The encoder cable of a motor plugs into this seven-pin connector on the motor's plastic cap. Datum: the cap's outer face, z outward, with x and y from the window's middle.

- Window in the cap: 9.4 × 4.8 mm at the outer face, narrowing inward by 1° a side, corners rounded 0.7 mm, wall about 4 mm thick
- Pins: 0.6 mm across, tips at z 4.3; at x −2.2, 0 and 2.2 for y −1, and x ±1.1 and ±3.3 for y 1
- Each pin has a crimp barrel, 1.3 mm across, 1.34 over its barbs and 2.2 long, and enters from inside the cap
- Plug: contact block 9.2 × 4.6 mm with the +x, −y corner cut off by 1.8 mm, ending at z 1.8; pocket round it 11.3 × 6.7 mm, 5.8 deep
- Foam gasket under the block: 1.0 mm when squeezed
- The plug must go on one way only and must not bend pins
- IP65; 20,000 a year

A plug offered up askew must meet plastic before it meets pins. The shroud is therefore 5.6 mm high, 1.3 mm above the pin tips, with 0.85 mm walls and a chamfered rim. One inner corner is filled to match the plug's cut corner, so a reversed plug cannot enter.

The floor is 0.8 mm thick, which puts the squeezed gasket's top exactly where the plug's block ends. Pins pass it through 0.7 mm holes. Below, each hole widens to 1.3 mm and grips the barrel's 1.34 mm barbs; the barrel stops under the floor and sets the pin's height.

A spigot of 9.3 × 4.7 mm, 3 mm long, fits the window with 0.05 mm a side for adhesive at the cap's face. The window narrows faster than the spigot, which leaves 0.02 mm a side at the spigot's end. The shroud is larger than the window and rests on the cap, so pushing the plug on does not load the bond.

Flame-retardant PBT with glass keeps the thin walls stiff. Shroud, spigot and holes all draw along the pins, so a simple two-part mould makes the piece.

CAD program (FreeCAD, mm):

```python
"""Signal receptacle."""

import math

import FreeCAD as App
import Part
from FreeCAD import Vector

DRAFT = 1  # mouldings
SHROUD_T, SHROUD_H, SHROUD_FLOOR, SHROUD_LEAD = 0.85, 5.6, 0.8, 0.4
SHROUD_PLAY = 0.1
RECEPTACLE_PLAY = 0.1
BLOCK_R = 0.6
BLOCK_KEY = 1.8
PIN_HOLE = 0.7
CONTACT_D = 1.3
SIGNAL_WINDOW, SIGNAL_WINDOW_R, SIGNAL_SPIGOT = (9.4, 4.8), 0.7, 3
SIGNAL_BLOCK = (9.2, 4.6)
SIGNAL_PINS = [(x, -1) for x in (-2.2, 0, 2.2)] + [(x, 1) for x in (3.3, 1.1, -1.1, -3.3)]


def rounded_polygon(points, radius, z):
    """A closed wire at height z, with every corner rounded."""
    corners = [Vector(x, y, z) for x, y in points]
    arcs = []
    for i, corner in enumerate(corners):
        u = (corners[i - 1] - corner).normalize()
        v = (corners[(i + 1) % len(corners)] - corner).normalize()
        half = u.getAngle(v) / 2
        setback = radius / math.tan(half)
        middle = corner + (u + v).normalize() * (radius / math.sin(half) - radius)
        arcs.append((corner + u * setback, middle, corner + v * setback))
    edges = []
    for i, (start, middle, end) in enumerate(arcs):
        edges.append(Part.Arc(start, middle, end).toShape())
        edges.append(Part.LineSegment(end, arcs[(i + 1) % len(arcs)][0]).toShape())
    return Part.Wire(edges)


def rounded_rectangle(length, width, radius, z):
    x, y = length / 2, width / 2
    return rounded_polygon([(x, y), (-x, y), (-x, -y), (x, -y)], radius, z)


def block_outline(block, grow=0, z=0):
    """A contact block from above; its cut corner is the key."""
    x, y, key = block[0] / 2 + grow, block[1] / 2 + grow, BLOCK_KEY + grow * (2 - math.sqrt(2))
    points = [(x, y), (-x, y), (-x, -y), (x - key, -y), (x, key - y)]
    return rounded_polygon(points, BLOCK_R + grow, z)


def shroud_outline(block, grow=0, z=0):
    wall = SHROUD_PLAY + SHROUD_T + grow
    return rounded_rectangle(block[0] + 2 * wall, block[1] + 2 * wall, BLOCK_R + wall, z)


block = SIGNAL_BLOCK
window = SIGNAL_WINDOW
corner = SIGNAL_WINDOW_R
spigot = SIGNAL_SPIGOT
pins = SIGNAL_PINS

slope = math.tan(math.radians(DRAFT / 2))

part = Part.makeLoft(
    [shroud_outline(block), shroud_outline(block, -SHROUD_H * slope, SHROUD_H)], True, True
)
top_edges = [e for e in part.Edges if e.CenterOfMass.z > SHROUD_H - 0.01]
part = part.makeChamfer(SHROUD_LEAD, top_edges)

cavity = Part.makeLoft(
    [
        block_outline(block, SHROUD_PLAY, SHROUD_FLOOR),
        block_outline(block, SHROUD_PLAY + SHROUD_H * slope, SHROUD_FLOOR + SHROUD_H),
    ],
    True,
    True,
)
part = part.cut(cavity)

length, width = window[0] - RECEPTACLE_PLAY, window[1] - RECEPTACLE_PLAY
inset = spigot * slope
plug = Part.makeLoft(
    [
        rounded_rectangle(length - 2 * inset, width - 2 * inset, corner - inset, -spigot),
        rounded_rectangle(length, width, corner, 0),
    ],
    True,
    True,
)
part = part.fuse(plug).removeSplitter()

for x, y in pins:
    part = part.cut(Part.makeCylinder(PIN_HOLE / 2, SHROUD_FLOOR, Vector(x, y, 0)))
    part = part.cut(Part.makeCylinder(CONTACT_D / 2, spigot, Vector(x, y, -spigot)))

result = part
Part.show(result)
```
